The last gear of a hand hoist's reduction turns the chain sheave, with 463 N m at rated load and a fourfold reserve against breaking. Two 8-tooth pinions drive it from opposite sides, on axes 43 mm from its own; they have module 3, a pressure angle of 25 degrees, a profile shift of +0.5 and a tip diameter of 32 mm. It must turn 2.5 times slower than they do.

It sits on the sheave's hollow end, 34.9 mm in diameter, which has six round flutes of 5 mm radius centred on a 19.5 mm radius. Measured from the side plate, the flutes run from 2.4 mm to the sheave's end at 31 mm; a retaining ring has to fit in that length too. The gears run in grease. Yearly need: 20,000.

Eight teeth times 2.5 gives 20. At module 3 the plain centre distance would be 42 mm; a profile shift of -0.15 on this gear, with the pinions' +0.5, opens it to 43. The tip diameter is 65 mm.

Each mesh carries 463 N m / 2 / 30.7 mm = 7.5 kN, so I use most of the length on offer: the gear is 24 mm wide, which leaves room for a circlip. The bore is 35.2 mm with six round lobes of 4.87 mm radius that fill the flutes. They bear with about 463,000 / (6 x 16 x 3 x 24) = 67 MPa. Between bore and tooth root there is still 8 mm of steel.

It is forged in 16MnCr5, turned, broached through, hobbed and case hardened.

CAD program (CadQuery, mm):

```python
"""Load gear. z = 0 is its face at the circlip; the side plate is at z = 26.5."""

import cadquery as cq
from math import acos, cos, degrees, pi, radians, sin, tan

SHEAVE_BUSH = (35, 39, 47, 5, 2)  # bore, outside, flange, seat length, flange thickness
FLUTES, FLUTE_AT, FLUTE_R = 6, 19.5, 5  # spline of the load gear
WHEEL = (20, -0.15, 65)
MODULE = 3
PRESSURE_ANGLE = 25
BACKLASH = 0.15
LOAD_GEAR_T = 24
RUN = 0.06


def polar(r, angle):
    return r * cos(radians(angle)), r * sin(radians(angle))


def teeth(count, shift, tip_d, backlash=BACKLASH):
    """An involute gear with a tooth on +x."""
    r, alpha = MODULE * count / 2, radians(PRESSURE_ANGLE)
    base, root, tip = r * cos(alpha), r - (1.25 - shift) * MODULE, tip_d / 2
    thick = MODULE * (pi / 2 + 2 * shift * tan(alpha)) - backlash
    involute = lambda a: tan(a) - a
    half = lambda at: degrees(thick / (2 * r) + involute(alpha) - involute(acos(min(base / at, 1))))
    radii = [root + (tip - root) * k / 8 for k in range(9)]
    outline = cq.Workplane("XY").moveTo(*polar(root, -half(root)))
    for a in [360 * k / count for k in range(count)]:
        rise, fall = [[polar(at, a + side * half(at)) for at in radii] for side in (-1, 1)]
        outline = (
            outline.spline(rise[1:], includeCurrent=True)
            .threePointArc(polar(tip, a), fall[-1])
            .spline(fall[-2::-1], includeCurrent=True)
            .threePointArc(polar(root, a + 180 / count), polar(root, a + 360 / count - half(root)))
        )
    return outline.close()


SHEAVE_JOURNAL = SHEAVE_BUSH[0] - RUN


def load_gear_bore():
    flutes = (
        cq.Workplane("XY")
        .polarArray(FLUTE_AT, 0, 360, FLUTES)
        .circle(FLUTE_R - 0.13)
        .extrude(LOAD_GEAR_T)
    )
    return cq.Workplane("XY").circle(SHEAVE_JOURNAL / 2 + 0.13).extrude(LOAD_GEAR_T).cut(flutes)


gear = teeth(*WHEEL).extrude(LOAD_GEAR_T).cut(load_gear_bore())

result = gear
```
